Where a van's plastic nose meets its cargo box, a sponge seal on the box's wall needs a flat face to press on. Design that face for one side, usable on both: 400 a year.

Distances are from the centre line and the floor. The sponge is 8 mm wide and 6 mm thick, and is to be pressed to 4 mm. Its outer edge runs up at 486 mm and across at 1,521 mm, with a corner of 34 mm radius. The nose's inside lies 493 mm out at the waist and 488 mm out near the top; its roof's inside is at 1,527 mm, falling to 1,523 mm at 440 mm out. The nose begins at 633.5 mm. A separate plate closes the middle, out to 220 mm. The nose ends 3 mm ahead of the box's wall.

The sponge presses with roughly 0.3 N a millimetre. Rain runs down outside it.

The seal lies in one plane, so a flat L is enough: 3 mm ABS, cut on a router. A laser would melt the edge that is to be bonded, and ABS gives off hydrogen cyanide under it. ABS bonds well to a plastic nose and grows with it. A flat piece can be turned over, so one drawing serves both sides.

Its outer edge follows the nose's inside and is bonded there, 1 mm inside the nose's end. That puts its face 4 mm from the box's wall, as the sponge needs.

The inner edges are at 468 mm out and 1,505 mm up. The sponge's inner edges are at 478 and 1,513 mm, so it keeps 10 and 8 mm of face to spare on that side. Outward and upward it has only 2 mm near the top corner, from 486 to 488 and from 1,521 to 1,523 mm, before it runs on to the nose's end: the box must sit true within 2 mm. A 20 mm radius rounds the inner corner.

The sponge acts about 11 mm from the bond. 0.3 N x 11 mm on each millimetre of 3 mm sheet gives some 2 MPa, so no stiffening flange is needed.

The part in CadQuery (millimetres):

```python
"""Nose rim. Bonded inside the shell's rear edge, from the waist to the crown plate; the seal bears on it. x across, y up"""

import math
import cadquery as cq

BOX_FRONT = 240
WAIST = 632
SEAM = 3  # gap between body panels
BOND = 0.05  # bond line on the curved shells
WALL = 4
NOSE_HALF, FLANK_DRAFT, TUMBLEHOME = 498, 0.04, 0.006
FACE_R, FACE_LEAN, FACE_Y, FACE_Z = 1250, 6.5, -444, 547
CROWN_TOP, CROWN_FLANK = 120, 85  # half width of the crown's top, width of its flank


def face_y(z):
    return FACE_Y + (z - FACE_Z) * math.tan(math.radians(FACE_LEAN))


FACE_ROWS = [(face_y(z), z, z, 1, FACE_LEAN, 26, 72, 330, end) for z, end in ((560, 560), (600, 600), (660, 660), (900, 880), (1275, 1150), (1302, 1170))]
NOSE_ROWS = FACE_ROWS + [
    (-344, 1334, 1334, 0.98, 12, 28, 80, 332, 1192), (-304, 1368, 1369, 0.95, 20, 32, 92, 336, 1215),
    (-225, 1416, 1428, 0.88, 25, 36, 102, 343, 1245), (-130, 1468, 1514, 0.66, 28, 40, 108, 352, 1275),
    (-60, 1498, 1556, 0.48, 32, 42, 110, 360, 1295), (0, 1516, 1565, 0.34, 38, 42, 110, 368, 1312),
    (75, 1526, 1567, 0.22, 48, 42, 110, 380, 1332), (160, 1531, 1569, 0.12, 64, 40, 110, 393, 1350),
    (240, 1533, 1571, 0.07, 80, 36, 110, 405, 1366), (300, 1535, 1573, 0.06, 86, 34, 110, 416, 1380)]
SKINS = {"nose": (NOSE_ROWS, 46, 18, 9)}  # rows; sections, points across the front and along the flank
NOSE_RIM_T, NOSE_RIM_Y, NOSE_RIM_IN, CROWN_HALF = 3, BOX_FRONT - SEAM - 1, (468, 1505), 220  # the rim inside the shell's rear edge: its back, and its inner edge as (x, z)


def ease(t):
    t = min(max(t, 0), 1)
    return t * t * (3 - 2 * t)


def even(rows, count):
    """Rows at even steps, on curves that pass through the given ones and never overshoot them."""
    steps = [math.dist(a[:2], b[:2]) for a, b in zip(rows, rows[1:])]
    rates = [[(v - u) / h for u, v in zip(a, b)] for a, b, h in zip(rows, rows[1:], steps)]
    slopes = [rates[0], *([2 * p * q / (p + q) if p * q > 0 else 0 for p, q in zip(a, b)] for a, b in zip(rates, rates[1:])), rates[-1]]
    out = []
    for i in range(count):
        s, k = i * sum(steps) / (count - 1), 0
        while k < len(steps) - 1 and s > steps[k]:
            s, k = s - steps[k], k + 1
        t, h = s / steps[k], steps[k]
        out.append([(1 + 2 * t) * (1 - t) ** 2 * a + t * (1 - t) ** 2 * h * p + t * t * (3 - 2 * t) * b + t * t * (t - 1) * h * q
                    for a, b, p, q in zip(rows[k], rows[k + 1], slopes[k], slopes[k + 1])])
    return out


def flank(y, z, taper):
    """Half the body's width: it narrows toward the face and leans in a little above the waist."""
    ahead = BOX_FRONT - y
    return NOSE_HALF - FLANK_DRAFT * ahead - (taper - 24) * (max(ahead, 0) / 600) ** 2.5 - TUMBLEHOME * max(z - 660, 0)


def half_section(row, across, along):
    """Points from the middle of a row over the bowed front, round the corner and back along the flank."""
    y0, z0, crown, bow, lean, r, taper, y1, z1 = row
    lean = math.radians(lean)

    def front(x):
        sag = bow * (FACE_R - math.sqrt(FACE_R ** 2 - x * x))
        return cq.Vector(x, y0 + sag * math.cos(lean), z0 - sag * math.sin(lean) + (crown - z0) * (1 - ease((x - CROWN_TOP) / CROWN_FLANK)))

    corner = front(450)
    for _ in range(6):
        corner = front(flank(corner.y, corner.z, taper))
    run = math.hypot(y1 - corner.y, z1 - corner.z)

    def side(s):
        y, z = corner.y + (y1 - corner.y) * s / run, corner.z + (z1 - corner.z) * s / run
        return cq.Vector(flank(y, z, taper), y, z)

    def graded(length, n):
        return [r / 2 * i + (length - n * r / 2) * (i / n) ** 2 for i in range(n + 1)]

    a, b = front(corner.x - r), side(r)
    return ([front(a.x - s) for s in graded(a.x, across)[::-1]]
            + [a * (1 - t) ** 2 + corner * (2 * t * (1 - t)) + b * (t * t) for t in (0.25, 0.5, 0.75)]
            + [side(r + s) for s in graded(run - r, along)])


def skin(name, inset=0):
    """The solid inside one of the master surfaces, inset by a wall (or grown, if negative)."""
    rows, count, across, along = SKINS[name]
    halves = [half_section(row, across, along) for row in even(rows, count)]
    net = [[cq.Vector(-p.x, p.y, p.z) for p in half[:0:-1]] + half for half in halves]
    wires = []
    for j, row in enumerate(net):
        below, above = net[max(j - 1, 0)], net[min(j + 1, count - 1)]
        chords = [(b - a).normalized() for a, b in zip(row, row[1:])]
        points = [p - (u + v).cross(hi - lo).normalized() * inset for p, u, v, lo, hi in zip(row, chords[:1] + chords, chords + chords[-1:], below, above)]
        if j in (0, count - 1):
            normal = (row[-1] - row[0]).cross(row[len(row) // 2] - row[0]).normalized()
            points = [p - normal * (p - row[0]).dot(normal) for p in points]
        wires.append(cq.Wire.assembleEdges([
            cq.Edge.makeSpline(points, parameters=list(range(len(points)))),
            cq.Edge.makeLine(points[-1], points[0])]))
    return cq.Solid.makeLoft(wires)


nose_inside = skin("nose", WALL)


def inside_hits(start, end):
    """The ends of the part of a line that lies inside the nose's wall."""
    return cq.Edge.makeLine(cq.Vector(*start), cq.Vector(*end)).intersect(nose_inside).Vertices()


def inside_top(x):
    """The nose's inside at the rim, as (x, z)."""
    y = NOSE_RIM_Y - NOSE_RIM_T
    return x, max(v.Z for v in inside_hits((x, y, 1700), (x, y, 1000))) - 4 * BOND


def inside_flank(y, z):
    return max(v.X for v in inside_hits((600, y, z), (0, y, z))) - 2 * BOND


(x, z), foot = NOSE_RIM_IN, WAIST + SEAM / 2
side = [(inside_flank(NOSE_RIM_Y - NOSE_RIM_T, v), v) for v in (foot, *range(660, 1481, 82), *range(1494, 1513, 3))]
top = [inside_top(u) for u in (*range(482, 450, -3), *range(440, CROWN_HALF - 1, -44))]

result = (
    cq.Workplane("XY")
    .polyline([*side, *top, (CROWN_HALF, z), (x, z), (x, foot)])
    .close()
    .extrude(NOSE_RIM_T)
    .edges(cq.selectors.NearestToPointSelector((x, z, NOSE_RIM_T / 2)))
    .fillet(20)
)
```
